- Keeps two angular contact bearings apart on a small pinion shaft in a robot's wrist, and passes thrust from one outer ring to the other.
- Bearings: 12 x 32 x 10, back to back, in a 32 H7 bore that is 57 mm deep to its shoulder.
- The stack of two bearings and this piece must stand 0.15 mm proud of the bore's mouth, within 0.01, so that a cover plate clamps it. Bearing widths vary by more than that.
- A 17 mm spacer turns inside with the shaft. It is ground as a pair with this piece, 0.015 mm shorter within 0.003, which preloads the bearings with about 550 N once the shaft's nut is tight.
- Thrust up to 2.0 kN, reversing; oil bath.
- Two in each robot, 3,000 a year.

The length follows from the stack: 57 + 0.15 − 2 x 10 = 37.15 mm. Bearings vary by more than the 0.01 mm allowed, so no fixed length would do. The depth of the bore varies too. Each piece's length is therefore worked out from its own bore and its own two bearings, as measured. Bearings run under 10 mm wide, not over, so most pieces end up longer than 37.15 mm. Each is turned 0.2 mm over its worked length, and both ends are then ground, parallel, down to it. The inner spacer is ground to match, 0.015 mm shorter.

It is a plain sleeve turned from C45 tube. The outside is 31.9 mm, which slides into the bore without steering the bearings. The 27 mm inside leaves 5 mm round the turning spacer and still bears on the outer rings alone.

After 0.5 mm chamfers each end has a face about 1.45 mm wide, or 134 mm². The full thrust loads it with 15 MPa, so plain unhardened steel is enough and the sleeve hardly shortens. The chamfers also keep burrs off the bearing faces. Blackening protects it in store.

The model, in FreeCAD:

```python
"""Outer spacer."""

import FreeCAD as App
import Part
from FreeCAD import Vector

LEAD_IN = 0.5
NIP = 0.15  # a clamp stands this far off its face, so that it bears on a bearing's ring even if that is under width

CHAMBER_FLOOR = -111
PINION_BEARING = (12, 32, 10)
PINION_BEARINGS = (CHAMBER_FLOOR - NIP, -64)

SPACER_LENGTH = PINION_BEARINGS[1] - PINION_BEARINGS[0] - PINION_BEARING[2]


def make_outer_spacer():
    outside = Part.makeCylinder(31.9 / 2, SPACER_LENGTH)
    inside = Part.makeCylinder(27 / 2, SPACER_LENGTH)
    spacer = outside.cut(inside)
    rims = [e for e in spacer.Edges if isinstance(e.Curve, Part.Circle)]
    return spacer.makeChamfer(LEAD_IN, rims)


result = make_outer_spacer()
Part.show(result)
```
